Each padded jaw of a rifle rest stands on a foot that slides along the cradle. The part to design pulls the foot along and keeps it from lifting.

- Datum: the cradle's underside, z = 0, on the channel's centreline.
- Channel: 31 mm wide, open from z = 0 to 16. The slide below closes it at z = 0.
- A 5 mm rail covers it from z = 16 to 21. The rail's slot is 22.4 mm wide and 26 mm long, with 3.5 mm corners. Its ends must stop the part after 12 mm of travel.
- The foot's underside rests on the part at z = 22.5 and takes two M4 countersunk screws at 7 mm either side of the centreline.
- Drive: a stainless M8 × 1.25 screw along the channel at z = 8.
- Load: 150 N on the jaw's top, 63 mm above the cradle, tips the foot about an edge 12 mm away and lifts the part with about 790 N.
- 600 a year, used outdoors.

Holding the foot down calls for a T shape: a wide body under the rail and a neck up through its slot. The body is 30 mm wide and the neck 22 mm, which leaves a shoulder with 3.8 mm of bearing on each side. Over the 14 mm length that is 106 mm², so 790 N presses with about 7 MPa.

The slot's 26 mm less the 12 mm of travel gives the 14 mm length. The neck's 3.5 mm corners match the slot's. The shoulders stand at z = 15.9, 0.1 mm under the rail, so the foot slides without rocking much. The bottom clears the slide by 0.9 mm.

The M8 thread runs the full length. Two M4 threads, 9 mm deep, enter from the top on either side of it.

Brass C360 mills and taps easily and slides well on both the aluminium and the stainless screw.

The part in OpenSCAD (millimetres):

```openscad
/* Jaw nut. Its origin lies in the cradle's underside. Its shoulders hold the jaw down. */

$fn = 96;

PITCH = [[3, 0.5], [4, 0.7], [5, 0.8], [6, 1], [8, 1.25], [10, 1.5]]; // ISO metric coarse
wide_play = 0.1;
cradle_t = 16;
rail_t = 5;
jaw_m = 8;
jaw_screw_h = 8;
nut_w = 30;
nut_l = 14;
nut_h = 15;
neck_w = 22;
neck_r = 3.5;
nut_screw_m = 4;
nut_screw_x = 7;
relief_h = 1.5;
bevel = 1;
tap_nut = 9; // thread depth
eps = 0.01;

nut_z = cradle_t - wide_play - nut_h;
nut_top = cradle_t + rail_t + relief_h;

// A block with rounded upright edges, centred in x and y.
module rounded_block(w, l, h, r) {
    linear_extrude(height = h)
        hull()
            for (x = [-1, 1], y = [-1, 1])
                translate([x * (w / 2 - r), y * (l / 2 - r)])
                    circle(r = r);
}

// A blind thread, with its tap drill two pitches deeper.
module tapped(m, depth) {
    pitch = lookup(m, PITCH);
    drill_depth = depth + 2 * pitch;
    translate([0, 0, -depth])
        cylinder(d = m, h = depth + eps);
    translate([0, 0, -drill_depth])
        cylinder(d = m - pitch, h = drill_depth + eps);
}

module neck() {
    translate([0, 0, nut_z])
        rounded_block(neck_w, nut_l, nut_top - nut_z, neck_r);
}

module nut() {
    difference() {
        union() {
            translate([0, 0, nut_z])
                rounded_block(nut_w, nut_l, nut_h, bevel);
            neck();
        }
        translate([0, 0, jaw_screw_h])
            rotate([90, 0, 0])
                cylinder(d = jaw_m, h = nut_l + 2 * eps, center = true);
        for (x = [-nut_screw_x, nut_screw_x])
            translate([x, 0, nut_top])
                tapped(nut_screw_m, tap_nut);
    }
}

nut();
```
